This is the last gear and the wheel-side shaft end of a TT-pattern gear motor. The output axis is z, measured from the case's middle. A 9-tooth nylon pinion, module 0.5, drives it 4:1 from an axis 11.25 mm away, between z = 4.8 and 8. The case wall has its inner face at z = 8.15, a 7.2 mm bearing bore and an outer boss ending at z = 9.85. Outside, a wheel hub needs the standard end: 5.4 mm across, 3.7 over the flats, from z = 10.35 to 18.35. A knurled 2 mm steel core, reaching to z = 12, joins it to the shaft's other end. A loose gear on that core ends at z = 5.2 with a gate mark. Stall torque is 0.08 N m, and the wheel bears up to 2.7 N at z = 28.85. We need 20,000 a year.

Torque comes in at the teeth and leaves at the flats, so gear and shaft end are one moulding, with no joint between them. Acetal runs well against the nylon pinion and in the plastic bearing.

The 4:1 ratio gives 36 teeth. At stall the tooth force is 0.08 N m / 9 mm = 8.9 N. On 2.25 mm of face, with a form factor of 0.3, that is about 26 MPa, well under acetal's strength.

A 9 mm collar stops 0.15 mm short of the wall and takes side thrust. The journal is 7.05 mm, for 0.15 mm of play. The core presses into a bore 0.08 mm under its size and stiffens the shaft through the bearing and past the shoulder, where the wheel bends it most. On the inner face a relief 4 mm across and 0.4 deep clears the neighbour's gate mark. The outer end has a 1.9 mm hole, 5 deep.

CAD program (build123d, mm):

```python
"""Output gear."""

import math
from build123d import *

UP = (Align.CENTER, Align.CENTER, Align.MIN)
BOX_W = 18.7
BOX_WALL = 1.2
FLOOR = BOX_W / 2 - BOX_WALL
SHAFT_D, SHAFT_FLATS, SHAFT_OUT, SHAFT_FLAT_L, SHAFT_HOLE = 5.4, 3.7, 9, 8, 1.9
SHAFT_END = BOX_W / 2 + SHAFT_OUT
SHAFT_SHOULDER = SHAFT_END - SHAFT_FLAT_L
BEARING_D, THRUST_D = 7.2, 9
RUN = 0.15
PRESS = 0.08
END_FLOAT = 0.15
PIN_D = 2
CORE_L = 24
MODULE, PRESSURE, BACKLASH = 0.5, 20, 0.06
OUTPUT = (36, -0.4, 1)
OUTPUT_WHEEL = (5.45, 7.7)
GATE_ROOM_D = 4
GATE_ROOM = 0.4


def polar(r, degrees):
    return r * math.cos(math.radians(degrees)), r * math.sin(math.radians(degrees))


def gear_outline(teeth, shift, addendum):
    """Involute teeth, the first on +x."""
    pitch_r, pressure = MODULE * teeth / 2, math.radians(PRESSURE)
    base_r, tip_r, root_r = pitch_r * math.cos(pressure), pitch_r + MODULE * (addendum + shift), pitch_r - MODULE * (1.25 - shift)
    thickness = MODULE * (math.pi / 2 + 2 * shift * math.tan(pressure)) - BACKLASH

    def half(r):
        roll = math.acos(min(base_r / r, 1))
        return math.degrees(thickness / (2 * pitch_r) + math.tan(pressure) - pressure - math.tan(roll) + roll)

    flank = (root_r, (max(base_r, root_r) + tip_r) / 2, tip_r)
    with BuildSketch(mode=Mode.PRIVATE) as tooth:
        with BuildLine():
            upper, lower = (ThreePointArc(*[polar(r, hand * half(r)) for r in flank]) for hand in (1, -1))
            Line(upper @ 1, lower @ 1)
            Polyline(upper @ 0, (root_r - MODULE, 0), lower @ 0)
        make_face()
    with BuildSketch(mode=Mode.PRIVATE) as outline:
        Circle(root_r)
        with PolarLocations(0, teeth):
            add(tooth.sketch)
    return outline.sketch


def flatted(diameter, flats):
    """A circle with two flats that face +y and -y."""
    with BuildSketch(mode=Mode.PRIVATE) as outline:
        Circle(diameter / 2)
        Rectangle(diameter + 1, flats, mode=Mode.INTERSECT)
    return outline.sketch


def gate_room():
    """A shallow recess round a bore, from z = 0 toward +z, with the lead-in for the pin at its floor."""
    with BuildPart(mode=Mode.PRIVATE) as room:
        Cylinder(GATE_ROOM_D / 2, GATE_ROOM, align=UP)
        with Locations((0, 0, GATE_ROOM)):
            Cone(PIN_D / 2 + 0.3, PIN_D / 2 - 0.1, 0.4, align=UP)
    return room.part


def shaft_end(start):
    """Thrust collar, journal and flatted end of the TT output shaft, toward +z."""
    with BuildPart(mode=Mode.PRIVATE) as end:
        with Locations((0, 0, start)):
            Cylinder(THRUST_D / 2, FLOOR - END_FLOAT - start, align=UP)
            Cylinder((BEARING_D - RUN) / 2, SHAFT_SHOULDER - start, align=UP)
        extrude(Pos(0, 0, SHAFT_SHOULDER) * flatted(SHAFT_D, SHAFT_FLATS), SHAFT_FLAT_L)
        chamfer(end.faces().sort_by(Axis.Z)[-1].edges(), 0.3)
        with Locations((0, 0, SHAFT_END)):
            Hole(SHAFT_HOLE / 2, 5)
        with Locations((0, 0, start)):
            Cylinder((PIN_D - PRESS) / 2, CORE_L / 2 - start, align=UP, mode=Mode.SUBTRACT)
            Cone(PIN_D / 2 + 0.2, PIN_D / 2 - 0.1, 0.3, align=UP, mode=Mode.SUBTRACT)
    return end.part


with BuildPart() as gear:
    extrude(Pos(0, 0, OUTPUT_WHEEL[0]) * gear_outline(*OUTPUT), OUTPUT_WHEEL[1] - OUTPUT_WHEEL[0], dir=(0, 0, 1))
    Hole(PIN_D)
    add(shaft_end(OUTPUT_WHEEL[0]))
    with Locations((0, 0, OUTPUT_WHEEL[0])):
        add(gate_room(), mode=Mode.SUBTRACT)

result = gear.part
```
